- Closes the underside of a round motor pod on a drone and spreads the light of the navigation lamps inside it.
- Datum: the pod's lower rim, z up. The pod is 60 mm across outside and 55.6 mm inside.
- Four slots inside the pod wall, at 45°, 135°, 225° and 315°, run from z = 2.5 to 5.3 and are 0.8 mm deep.
- A 50 mm lamp board hangs in the opening, its lamps facing down. Its screw heads reach z = -4.1.
- Must come off for service without a screwdriver, and stay on in flight.
- Some rain gets into the pod from above.
- Quantity: 400 a year.

The dome must glow evenly, snap on, and let water out. Natural PA12, sintered and left unpainted, is white and scatters light, and it is tough enough for snap hooks. Printing also makes the undercut hooks without slides in a mould.

The wall is 1.2 mm. The shape narrows from the pod's 60 mm to 52 mm at a flat bottom 9.5 mm below the rim, which clears the board's screws by about 4 mm.

Four hooks, 8 mm wide and 1 mm thick, stand up inside the pod wall. Each barb catches 0.4 mm in its slot. Over a free length of about 6.3 mm the strain is 1.5 x 1 x 0.4 / 6.3² = 1.5%, which the nylon can repeat. The barbs are ramped both ways, so a fingernail in the 8 mm notch at the rim lifts the dome off. The drain hole at the lowest point is 6 mm wide. A 1.5 mm hole would not drain the dome at rest: surface tension holds up 4 x 0.072 / (1000 x 9.81 x 0.0015) = 0.020 m, or 20 mm of water, and the dome is only 8.3 mm deep inside. The 6 mm hole holds less than 5 mm, counted from the dome's underside, so the water stays below the screw heads. The hole scatters no light, but it takes only (6 / 52)² = 1.3% of the flat bottom.

The part in CadQuery (millimetres):

```python
"""Light dome."""

import math
import cadquery as cq

POD_D = 60
POD_Z = (0.5, 15.5)
POD_ROOM_D = 55.6
HOOK_ANGLES = (45, 135, 225, 315)
HOOK_Z = 3
HOOK_W = 8
HOOK_T = 1
HOOK_BARB = 0.4
DOME_BOTTOM, DOME_BOTTOM_D, DOME_RIM, DOME_WALL = -9, 52, 1.5, 1.2
DOME_DRAIN_D, DOME_NOTCH, DOME_NOTCH_ANGLE = 6, (8, 1), 112         # surface tension would close a small drain


def turned(profile, angle=360):
    """A (radius, station) profile, revolved about z."""
    return cq.Workplane("XZ").polyline(profile).close().revolve(angle, (0, 0, 0), (0, 1, 0))


def make_light_dome():
    """Its hooks are ramped both ways; a nail in the notch of its rim lifts it off. Here the pod's lower rim is at z = 0.5, not 0."""
    r, low, top = POD_D / 2, DOME_BOTTOM_D / 2, POD_Z[0]
    hook = POD_ROOM_D / 2 - 0.1
    dome = turned([(0, DOME_BOTTOM), (low, DOME_BOTTOM), (r, top - DOME_RIM), (r, top), (r - DOME_WALL, top), (r - DOME_WALL, top - DOME_RIM + 0.3),
                   (low - 0.75, DOME_BOTTOM + DOME_WALL), (0, DOME_BOTTOM + DOME_WALL)])
    dome = dome.faces("<Z").edges("%CIRCLE").fillet(1.5)

    reach = hook + 0.1 + HOOK_BARB
    leg = [(hook - HOOK_T, -6.2), (hook, -4.6), (hook, HOOK_Z - 0.1), (reach, HOOK_Z + HOOK_BARB), (reach, HOOK_Z + 0.9), (hook - 0.1, HOOK_Z + 2.4), (hook - HOOK_T, HOOK_Z + 2.4)]
    sweep_angle = math.degrees(HOOK_W / hook)
    for angle in HOOK_ANGLES:
        dome = dome.union(turned(leg, sweep_angle).rotate((0, 0, 0), (0, 0, 1), angle - sweep_angle / 2))

    drain = cq.Workplane("XY", origin=(0, 0, DOME_BOTTOM)).circle(DOME_DRAIN_D / 2).extrude(DOME_WALL)
    notch = (
        cq.Workplane("XY")
        .box(4 * DOME_WALL, *DOME_NOTCH, centered=(True, True, False))
        .translate((r, 0, top - DOME_NOTCH[1]))
        .rotate((0, 0, 0), (0, 0, 1), DOME_NOTCH_ANGLE)
    )
    return dome.cut(drain).cut(notch)


result = make_light_dome()
```
